Upper terminal for a vacuum capacitor, 50 A rms at 13.56 MHz, 2,000 a year.

It is brazed at 800 °C on the flat copper end of a housing; heights count from there. That flat is 65.8 across. Outside it the sheet rises in a 1 mm radius to a rim 1.5 high, 75 across. On top lies a flat conductor, held by six M4 screws equally spaced on a 59.7 mm circle, which reach 8 mm into your piece.

In the middle stands the drive. Beside it is a pinched pump tube, which reaches out to 24.6 mm from the axis and up to 8.3. The conductor must clear it, and so must your piece. The holes must not break through below, and the threads have to hold after the furnace.

The terminal must conduct, take six threads and stand round the pump tube, so it is a plain copper ring, turned from thick tube and then drilled and tapped.

The bore is 53, which leaves 1.9 to the tube. The outside is 67, so the screw circle runs close to the middle of a 7 mm wall, with at least 1.3 of copper beside each thread.

The M4 threads take the full 8 mm of screw. That is twice their diameter, which suits copper left soft by the furnace. The drill goes to 10.5 at its full width to give the tap room. Its point goes 1 mm deeper, and 2 mm stay closed below that. That makes the ring 13.5 high and holds the conductor 5.2 above the pinched tube.

At the foot both edges have 0.7 chamfers that take the filler. The outer one also lets the ring sit flat inside the 1 mm radius, though it is wider than the flat. The upper edges have 0.3, and each hole is countersunk to 4.8.

CAD program (CadQuery, mm):

```python
"""Mounting ring."""

import cadquery as cq

BOLT_CIRCLE = 59.7
BOLT_COUNT = 6
BOLT_D = 4
BOLT_DRILL = 3.3
BOLT_SINK = 4.8
BOLT_DEPTH, BOLT_DRILL_DEPTH = 8, 10.5
RING_D, RING_BORE, RING_H, RING_CHAMFER = 67, 53, 13.5, 0.3
RING_FOOT_CHAMFER = 0.7  # the seams that take the filler; the outer one clears the radius of the sunk floor

result = (
    cq.Workplane("XY")
    .circle(RING_D / 2)
    .circle(RING_BORE / 2)
    .extrude(RING_H)
    .faces("<Z").edges().chamfer(RING_FOOT_CHAMFER)
    .faces(">Z").edges().chamfer(RING_CHAMFER)
    .faces(">Z").workplane(origin=(0, 0, RING_H))
    .polarArray(BOLT_CIRCLE / 2, 0, 360, BOLT_COUNT)
    .cskHole(BOLT_D, BOLT_SINK, 90, BOLT_DEPTH)
    .faces(">Z").workplane(origin=(0, 0, RING_H))
    .polarArray(BOLT_CIRCLE / 2, 0, 360, BOLT_COUNT)
    .hole(BOLT_DRILL, BOLT_DRILL_DEPTH)
)
```
